A hand lever lifts the plug of a sampling valve by 3 mm through this part, and a spring drives it back. Heights count from the top of the plug's core, which is 10 mm thick and tapped M6, 13 mm deep. A guide ring with a 10 mm bore and packing with a 9.9 mm bore surround it from +6.8 to +19.8, and the gland above them ends at +38.3.

A spring bush, M14 × 1.5 and 29 mm long, must go no lower than +44.3 but be adjustable 3 mm upward. A 12 mm guide bore spans +101.3 to +113.3. The lever has a pocket 8.4 mm wide from +114.6 up and a slot for a 6 mm spring pin, which is pressed crosswise into this part at +123.6. Neither may turn, or the bellows below would twist. The pin pulls up with 2.05 kN at most, and the spring pushes down with 600 N. Packing and bush go on over the ends. Production is 1,000 a year.

I turn the stem from 316 stainless bar, because a leaking bellows would wet its foot. The diameters grow from both ends towards a collar, so everything slides on from its own side.

From below come the M6 tang and a 9.9 mm shank that runs in the packing. The collar, 17 mm across and 3 mm thick, ends at +44.3 and is the bush's lower stop. Its underside stays 3 mm above the gland. The M14 thread runs on to +76.3, which gives the bush its 3 mm of adjustment, and a relief at the collar lets it screw right down.

Above, an 11.9 mm neck passes through the bush's thread and runs in the guide. The top 19.5 mm has flats 8 mm apart. They key the stem in the lever's pocket and take a spanner. At the pin hole 39 mm² of steel remains, so 2.05 kN gives 52 MPa.

CAD program (CadQuery, mm):

```python
"""Stem."""

import cadquery as cq

FIT = 0.1
RELIEF_W = 3
RELIEF_DEPTH = 1.15
BLOCK_H = 64
FLARE = 3
RECESS_DEPTH = 7
JOINT_Z = BLOCK_H / 2 - RECESS_DEPTH + FLARE
STROKE = 3  # with the spring bush down on the stem's collar; screwing it up shortens the lift for high line pressures
FOLD = 1.7
FOLD_GAP = 1
FOLDS = 9
CUFF = 0.4
TANG_D = 6
TANG_RELIEF = 0.8
TANG_L = 11
CORE_H = 49
CORE_SINK = 3
FOLD_PITCH = 2 * (FOLD + FOLD_GAP)
BELLOWS_H = FOLDS * FOLD_PITCH - FOLD + CUFF
PLUG_Z = JOINT_Z - BELLOWS_H
CORE_Z = PLUG_Z - CORE_SINK
CAP_Z = 140
GUIDE_D = 12
BUSH_Z = 71
BUSH_L = 29
LASH = 1.3  # under the heel, set with the cap, so that the lever cannot hold a cold or bedded plug off its seat
LEVER_Z = CAP_Z + LASH
PIN_D = 6
PIN_H = 9
STEM_D, STEM_THREAD, COLLAR_D, COLLAR_T = 10, 14, 17, 3
STEM_FLATS, FLATS_L = 8, 19.5  # they key the stem in the lever's pocket, and take a spanner
STEM_Z = CORE_Z + CORE_H
COLLAR_Z = BUSH_Z - STEM_Z
STEM_THREAD_Z = (COLLAR_Z + RELIEF_W, COLLAR_Z + BUSH_L + STROKE)
STEM_HOLE_Z = LEVER_Z + PIN_H - STEM_Z
STEM_L = STEM_HOLE_Z + 6.5


def tang(length):
    return [(TANG_D / 2 - 1, -length), (TANG_D / 2, 1 - length), (TANG_D / 2, 0)]


def relief(thread, z, depth=RELIEF_DEPTH):
    """The groove that ends a thread, from z upward."""
    section = [(thread / 2 - depth, z), (thread, z), (thread, z + RELIEF_W), (thread / 2 - depth, z + RELIEF_W)]
    return cq.Workplane("XZ").polyline(section).close().revolve(360, (0, 0, 0), (0, 1, 0))


SHANK, NECK = (STEM_D - FIT) / 2, (GUIDE_D - FIT) / 2
STEM_FOOT = [*tang(TANG_L), (SHANK - 0.5, 0), (SHANK, 1.5), (SHANK, COLLAR_Z - COLLAR_T), (COLLAR_D / 2, COLLAR_Z - COLLAR_T)]
STEM_TOP = [(NECK - 1, STEM_L), (NECK, STEM_L - 1), (NECK, STEM_THREAD_Z[1]), (STEM_THREAD / 2, STEM_THREAD_Z[1] - 1), (STEM_THREAD / 2, COLLAR_Z), (COLLAR_D / 2, COLLAR_Z)]

flats = (
    cq.Workplane("XY", origin=(0, 0, STEM_L))
    .pushPoints([(0, -(STEM_FLATS + GUIDE_D) / 2), (0, (STEM_FLATS + GUIDE_D) / 2)])
    .box(GUIDE_D, GUIDE_D, 2 * FLATS_L)
)
pin_hole = cq.Workplane("XZ", origin=(0, 0, STEM_HOLE_Z)).circle(PIN_D / 2).extrude(GUIDE_D, both=True)

stem = (
    cq.Workplane("XZ")
    .polyline([(0, -TANG_L), *STEM_FOOT, *STEM_TOP[::-1], (0, STEM_L)])
    .close()
    .revolve(360, (0, 0, 0), (0, 1, 0))
    .cut(relief(TANG_D, -RELIEF_W, TANG_RELIEF))
    .cut(relief(STEM_THREAD, COLLAR_Z))
    .cut(flats)
    .cut(pin_hole)
)

result = stem
```
